In a firefighting robot, a straight pipe leads water from the hose inlets to a control valve.

- It joins two stainless flange plates that face each other 218 mm apart. Both have a 62 mm bore, on one level axis.
- Flow is 40 L/s at 1 MPa; the finished waterway is tested at 1.5 MPa.
- Measured from the inlet end, a cooling branch leaves to the left at 185 mm, and a drain leaves straight down at 100 mm. Each comes with a boss that has an 11.8 mm spigot, 3 mm long.
- Water shut in between the inlets and the valve must run out through the drain, or it will freeze.
- The robot needs one pipe, so 40 a year.

This is a length of standard tube: 76.1 × 3 mm in 304, sawn to 218 mm so that it butts against both flange plates and is welded there. Stainless suits standing water and the stainless flanges.

The inside is 70.1 mm, wider than the flanges' 62, so the pipe adds little loss: 40 L/s runs at 10.4 m/s in it. At the test pressure the wall carries 1.5 × 35 / 3 = 17.5 MPa, so 3 mm is chosen for easy welding rather than for pressure.

The wider bore leaves a 4 mm step at each flange, and water would lie behind it. The drain hole is therefore in the very bottom of the pipe, below both steps.

Both side holes are 12 mm, drilled through one wall only. They take the 11.8 mm spigots, whose 3 mm length matches the wall, so the bosses sit in place for welding.

The model, in CadQuery:

```python
"""Feed pipe. The water runs along x, from the inlet end at x = -350 to the valve end at x = -132; y points left and z up."""

import cadquery as cq

FOOT_T = 10
BOSS_SPIGOT = 12
INLET_X = -410
INLET_OUT = 50
MAIN_D = 76.1
MAIN_WALL = 3
MAIN_X = INLET_X + INLET_OUT
TAKE_OFF_X = -165
FEED_DRAIN_X = -250  # a drain for the water between the check valves and the shut control valve
VALVE_X = -45
VALVE_L = 150
VALVE_FLANGE_T = 12

FEED_ENDS = (MAIN_X + FOOT_T, VALVE_X - VALVE_L / 2 - VALVE_FLANGE_T)
FEED_PORT = cq.Workplane("XZ", origin=(TAKE_OFF_X, MAIN_D / 2, 0))
FEED_DRAIN = cq.Workplane("XY", origin=(FEED_DRAIN_X, 0, -MAIN_D / 2))


def ported_pipe(ends, *ports):
    pipe = (
        cq.Workplane("YZ", origin=(ends[0], 0, 0))
        .circle(MAIN_D / 2)
        .circle(MAIN_D / 2 - MAIN_WALL)
        .extrude(ends[1] - ends[0])
    )
    for port in ports:
        pipe = pipe.cut(port.circle(BOSS_SPIGOT / 2).extrude(MAIN_WALL + 2))
    return pipe


result = ported_pipe(FEED_ENDS, FEED_PORT, FEED_DRAIN)
```
